The last gear before each wheel of a toy robot; two a toy, 600,000 a year. It must also be half of a slip clutch, so that a child forcing a wheel doesn't strip teeth.

- Datum: gearbox wall, outward positive; the cover is at 5.35 mm.
- Axle: steel, 2.5 mm, turns with the wheel. The gear slips round it.
- Driven by a 14-tooth nylon idler, module 0.3, from 3.3 to 5.2 mm, 9.27 mm away.
- Another gear's teeth come within 2.5 mm of the axle's centre near the wall. At the right wheel the motor's end comes as close, up to 2.3 mm from the wall.
- Between the wall and this gear's teeth, other gears reach to 2.85 mm.
- Clutch mate: a sprung acetal spider on the axle, from 4.0 to 5.2 mm, with four round nubs of 0.55 mm radius, whose tips reach a radius of 5.56 mm, at 75, 105, 255 and 285 degrees. They can spring in by about 0.3 mm.
- Slip at 10 to 14 mN m, alike both ways.

There is no room beside the gear for a clutch, so the clutch goes inside it. With 48 teeth the pitch radius is 7.2 mm, which leaves space for a cup of 5.3 mm radius and still about 1.3 mm of wall under the teeth at the notches.

Twelve shallow notches lie 30 degrees apart, so all four nubs drop in together. Their floors are at 5.48 mm, which preloads the nubs by 0.08 mm. To slip, the nubs must spring in by 0.26 mm. The notches are round and symmetrical, so they act alike both ways. At 14 mN m the teeth carry only 14 / 7.2 = 1.9 N.

Acetal slides well on the steel axle. The spider is acetal too, and that pair wears and squeaks when dry, so the clutch must be greased; it slips at 10 to 14 mN m only then. A slim hub, 4.3 mm across, reaches to 0.1 mm from the wall. It sets the gear's place and lengthens the bore, yet clears the neighbouring teeth and the motor. Three gates in notches at its end fill the gear evenly and keep it round.

The model, in build123d:

```python
"""Output gear. It runs free on its axle, and drives through the spider in its notched cup.

z = 0 is the inner face of the teeth, 3 mm from the gearbox wall; z points outward.
"""

import math
from functools import cache
from build123d import *

SEAM = 0.1  # gap between the hub and the gearbox wall
AXLE_JOURNAL_D = 2.5
MODULE, SHIFT, ADDENDUM, BACKLASH = 0.3, 0.1, 1.1, 0.06  # long teeth: every mesh runs on when its centres part by 0.17
PINION_TEETH = 10
IDLER_TEETH = 14
OUTPUT_TEETH = 48
RUN = 0.12
WEB_OUT = 9.5
LAST_X = 12.5
LAST_FACE = 2.2
CUP_R, CUP_FLOOR, NOTCHES, NOTCH_R = 5.3, 0.9, 12, 2  # slip clutch in each output gear: greased, it lets go at 10 to 14 mN m; the notches' ramps of 22 degrees don't lock
NUB_LIFT = 0.26
NUB_PRELOAD = 0.08
NUB_ANGLE = 75
GATE_SUNK = 0.3
GATE_WIDE = 0.8
GATES = {"idler": (1.25, 1), "output gear": (1.75, 3), "spider": (1.65, 2), "roller": (1.15, 1)}  # radius and number
SIDES = (1, -1)  # the two flanks of a tooth


def polar(centre, radius, angle):
    return centre[0] + radius * math.cos(math.radians(angle)), centre[1] + radius * math.sin(math.radians(angle))


def shift_of(teeth):
    return {PINION_TEETH: SHIFT, IDLER_TEETH: 0}.get(teeth, -SHIFT)


def outline(points):
    """A face through (u, v) or (u, v, corner radius)."""
    with BuildSketch() as face:
        with BuildLine():
            Polyline(*[p[:2] for p in points], close=True)
        make_face()
        for u, v, radius in [p for p in points if len(p) > 2]:
            fillet(face.vertices().sort_by_distance((u, v, 0))[0], radius)
    return face.sketch


def block(x, y, z):
    (x0, x1), (y0, y1), (z0, z1) = sorted(x), sorted(y), sorted(z)
    return Solid.make_box(x1 - x0, y1 - y0, z1 - z0, Plane((x0, y0, z0)))


def turned(profile, plane=Plane.XY):
    """A body of revolution about the plane's normal, from (radius, height) or (radius, height, corner radius)."""
    with BuildPart() as body:
        with BuildSketch(Plane(plane.origin, x_dir=plane.x_dir, z_dir=-plane.y_dir)):
            add(outline(profile))
        revolve(axis=Axis(plane.origin, plane.z_dir))
    return body.part


def stepped(plane, *rims):
    """A solid round body through (height, diameter)."""
    return turned([(0, rims[0][0]), *[(d / 2, s) for s, d in rims], (0, rims[-1][0])], plane)


def gate_notches(name, face, side=1):
    """In the upper (1) or lower (-1) end face, outward from the bore."""
    radius, count = GATES[name]
    notch = block((0, radius + 0.7 * GATE_WIDE), (-GATE_WIDE / 2, GATE_WIDE / 2), (face - side * GATE_SUNK, face + side))
    return [notch.rotate(Axis.Z, 360 * k / count) for k in range(count)]


@cache
def gear_face(teeth):
    pitch, pressure, shift = MODULE * teeth / 2, math.radians(20), shift_of(teeth)
    base, tip, root = pitch * math.cos(pressure), pitch + MODULE * (ADDENDUM + shift), pitch - MODULE * (ADDENDUM + 0.25 - shift)
    at_base = (MODULE * (math.pi / 2 + 2 * shift * math.tan(pressure)) - BACKLASH / 2) / (2 * pitch) + math.tan(pressure) - pressure

    def flank(radius, middle, way):
        roll = math.acos(min(base / radius, 1))
        return polar((0, 0), radius, middle + way * math.degrees(at_base - math.tan(roll) + roll))

    start, edges = max(base, root), []
    for k in range(teeth):
        middle = 360 * k / teeth
        for way in SIDES:
            edges.append(Edge.make_three_point_arc(*[flank(r, middle, way) for r in (start, (start + tip) / 2, tip)]))
            if root < base:
                edges.append(Edge.make_line(flank(root, middle, way), flank(base, middle, way)))
        edges.append(Edge.make_line(flank(tip, middle, -1), flank(tip, middle, 1)))
        edges.append(Edge.make_line(flank(root, middle, 1), flank(root, middle + 360 / teeth, -1)))
    return Face(Wire(edges))


def gear(rims, bore, hub=None):
    """rims: (teeth, from, to); hub: (diameter, from, to)."""
    low, high = min(r[1] for r in rims + [hub or rims[0]]), max(r[2] for r in rims)
    with BuildPart() as part:
        for teeth, start, end in rims:
            with BuildSketch(Plane.XY.offset(start)):
                add(gear_face(teeth))
            extrude(amount=end - start)
        if hub:
            add(stepped(Plane.XY, (hub[1], hub[0] - 0.05), (hub[2], hub[0])))
        add(stepped(Plane.XY, (low, bore + 0.3), (low + 0.3, bore), (high, bore)), mode=Mode.SUBTRACT)
    return part.part


with BuildPart() as part:
    add(gear([(OUTPUT_TEETH, 0, LAST_FACE)], AXLE_JOURNAL_D + RUN, (AXLE_JOURNAL_D + 1.8, WEB_OUT + SEAM - LAST_X, 0)))
    with BuildSketch(Plane.XY.offset(CUP_FLOOR)):
        Circle(CUP_R)
        with PolarLocations(CUP_R + NUB_LIFT - NUB_PRELOAD - NOTCH_R, NOTCHES, NUB_ANGLE):
            Circle(NOTCH_R)
    extrude(amount=LAST_FACE, mode=Mode.SUBTRACT)
    add(gate_notches("output gear", WEB_OUT + SEAM - LAST_X, -1), mode=Mode.SUBTRACT)

result = part.part
```
